A sheet cover is screwed to the carrier's flat front face, and water must not get in through the holes behind it. Design the seal between them.

Sizes are from the centre plane and the ground. The face is flat from z 179 up. The cover lies parallel to it, 4 mm away, from z 175 to 254 and y ±141. Its upper corners are cut off, 20 across and 24 down.

Three M6 studs pass through at y ±104, z 194 and at y 0, z 238. A steel ring round each, 14 across and 4 thick, sets the gap, and should stay in place while the cover is offered up. A mains inlet, 28 across, goes through at y -74, z 228. The cover is thin, so it can't be pressed hard. Expect hosing and frost.

With four holes in so small an area, one full sheet seals better than narrow bands round each. It measures 242 x 71, which keeps it inside the cover's cut corners and 2 mm above the face's lower edge.

The material is soft closed-cell EPDM foam, 6 thick, squeezed to 4. It takes in no water and follows a slightly uneven face. At about 50 kPa over 16,000 mm² it pushes back with 0.8 kN, or 270 N per stud, which thin sheet can bear; solid rubber would bow it.

The stud holes are 13.6, so they grip the 14 mm rings and hold them during assembly. The inlet's hole is 29. The narrowest strip left, below the lower studs, is 6 mm. It is cut flat from sheet and only clamped, so it can be replaced without scraping off glue.

The part in OpenSCAD (millimetres):

```openscad
// Nose gasket.

$fn = 96;

nose_z = 179;
gasket_t = 6;
stop_hole = 13.6;
nose_top = 254;
nose_half = 141;
nose_corner = [20, 24];
nose_studs = [[-104, 194], [104, 194], [0, 238]];
inlet_y = -74;
inlet_z = 228;
inlet_d = 28;

corner_r = 4;
eps = 0.01;

half = nose_half - nose_corner[0];
top = nose_top - 2;
bottom = nose_z + 2;

module nose_holes(at_studs) {
    for (p = nose_studs)
        translate(p) circle(d = at_studs);
    translate([inlet_y, inlet_z]) circle(r = inlet_d / 2 + 0.5);
}

module gasket() {
    rotate([90, 0, 90])
        linear_extrude(gasket_t)
            difference() {
                translate([-half, bottom])
                    offset(r = corner_r) offset(delta = -corner_r)
                        square([2 * half, top - bottom]);
                nose_holes(stop_hole);
            }
}

gasket();
```
